Three of these are needed a year, each to guide the chromed rod of an upright air cylinder that carries a simulator's dead weight. The rod measures 31.96 mm and slides 750 mm at up to 500 mm/s; the aluminium cap has a 40 mm bore, 26 mm long from an inner shoulder to the rod seal, and inside the shoulder it opens to 43 mm. Both ends of the cylinder are pin-jointed, so the sideways load is only about 150 N, from its own weight when it leans, but the inner side sees air at up to 10 bar.

The rod needs a plain guide that can't creep out under pressure. I turn it from phosphor bronze, 40.05 mm outside for a press fit in the 40 mm bore. A flange 2 mm thick and 42.5 mm across sits on the inner shoulder, so the air pushes the bush onto its seat and not toward the seal.

The body is 26 mm long and ends where the seal begins. Pressing closes the bore by about 0.03 mm, so I turn it to 32.04; it ends near 32.01 and leaves 0.05 mm of play on the diameter without reaming. At 150 N the pressure is 150 / (32 × 26) = 0.2 MPa, very little for bronze. Lead-ins at both ends of the bore protect the chrome, and a 1 mm taper starts the press.

The part in build123d (millimetres):

```python
"""Middle bush."""

from collections import namedtuple
from build123d import *

EDGE = 0.5  # lead-in on bores, spigots and shaft ends
G12 = (20.96, 1.814)
Air = namedtuple("Air", "name bore stroke piston stop speed rod flats spare barrel cap square screw port neck nut pocket seal nose bumper plate")
MIDDLE = Air("Middle", bore=100, stroke=750, piston=70, stop=0, speed=500, rod=32, flats=27, spare=20, barrel=108, cap=110, square=89, screw=10, port=G12,
             neck=18, nut=16, pocket=34, seal=40, nose=55, bumper=76, plate=140)
CAP_LONG = 40
NOSE_LONG = 25
CHAMBER_DEEP = 28
BUSH_FLANGE = 2
BUSH_PRESS = 0.05
BUSH_OVER = 0.04  # the bore is turned F7, and closes by 0.03 when the bush is pressed in
SEAL_LONG = 8
SEAL_LIP = 3  # the rod seal lies between this wall of the cap and the bush
SEAL_AT = CAP_LONG + NOSE_LONG - SEAL_LIP - SEAL_LONG
BUSH_LONG = SEAL_AT - CHAMBER_DEEP


def outline(points, plane=Plane.XY, corner=0):
    with BuildSketch(plane) as s:
        Polygon(*points, align=None)
        if corner:
            fillet(s.vertices(), corner)
    return s.sketch


def half_section(outside, inside=None):
    """The section of a turned piece from its outside and its bore, each as (diameter, z) with z rising."""
    inside = inside or [(0, outside[0][1]), (0, outside[-1][1])]
    return outline([(d / 2, z) for d, z in [*outside, *inside[::-1]]], Plane.XZ)


def chamber(c):
    return c.seal + 3


def bush_profile(c):
    d, bore = c.seal + BUSH_PRESS, c.rod + BUSH_OVER
    return ([(d - 1, -BUSH_LONG), (d, 1 - BUSH_LONG), (d, 0), (chamber(c) - EDGE, 0), (chamber(c) - EDGE, BUSH_FLANGE)],
            [(bore + 1, -BUSH_LONG), (bore, EDGE - BUSH_LONG), (bore, BUSH_FLANGE - EDGE), (bore + 1, BUSH_FLANGE)])


c = MIDDLE

with BuildPart() as p:
    revolve(half_section(*bush_profile(c)), Axis.Z)

result = p.part
```
